Under a drone's lift, a camera or another load has to hang from soft mounts and come off by hand, so a piece is needed between them, 150 a year. From the camera's vertical axis, with x forward, four 12 mm dampers with M3 threads stand below at ±29 mm in x and y, and four 8 mm buffers at x ±33.5 and y ±19 catch heavier loads; the camera's flat top, 64 mm across, also lies against the underside, with M4 threads at y ±17, a 4.3 mm locating peg at x 12, 2 mm high, and a 3 mm cable with its plug at x -22. The load pulls down with up to 60 N.

Everything that this piece meets lies in one plane, so a flat plate does the job, and routing it from phenolic laminate needs no tooling.

It measures 76 x 70 mm: just enough to cover the buffers at x ±33.5 and the dampers at y ±29. At 2 mm thickness, suppose the buffers take the whole 60 N. Then the middle bends with 30 N x 33.5 mm = 1.0 N·m. Between the screw holes 61 mm of width remain, or 41 mm³, so the stress is 25 MPa, well within the laminate's bending strength. The camera's own top stiffens it further.

Four 3.4 mm holes take the damper screws, and two of 4.5 mm the camera's screws. A third 4.5 mm hole takes the peg. Since it is off centre, a camera turned round won't seat. The cable and its plug pass a 12 mm hole.

The model, in CadQuery:

```python
"""Hanger."""

import cadquery as cq

PLATE = 2
CLEAR = {2: 2.2, 2.2: 2.4, 3: 3.4, 4: 4.5}  # clearance holes
DAMPER = (12, 15)
DAMPER_PITCH = 58
BUFFER = (8, 13)
BUFFER_PITCH = (67, 38)
TURRET_SCREW_Y, TURRET_PEG, TURRET_LEAD = 17, (12, 0), (-22, 0)  # turned round, the peg meets the plate

result = (
    cq.Workplane("XY")
    .rect(BUFFER_PITCH[0] + BUFFER[0] + 1, DAMPER_PITCH + DAMPER[0])
    .extrude(PLATE)
    .edges("|Z")
    .fillet(6)
    .workplane(origin=(0, 0, 0))
    .rarray(DAMPER_PITCH, DAMPER_PITCH, 2, 2)
    .circle(CLEAR[3] / 2)
    .cutThruAll()
    .workplane(origin=(0, 0, 0))
    .pushPoints([(0, TURRET_SCREW_Y), (0, -TURRET_SCREW_Y), TURRET_PEG])
    .circle(CLEAR[4] / 2)
    .cutThruAll()
    .workplane(origin=(0, 0, 0))
    .pushPoints([TURRET_LEAD])
    .circle(6)
    .cutThruAll()
)
```
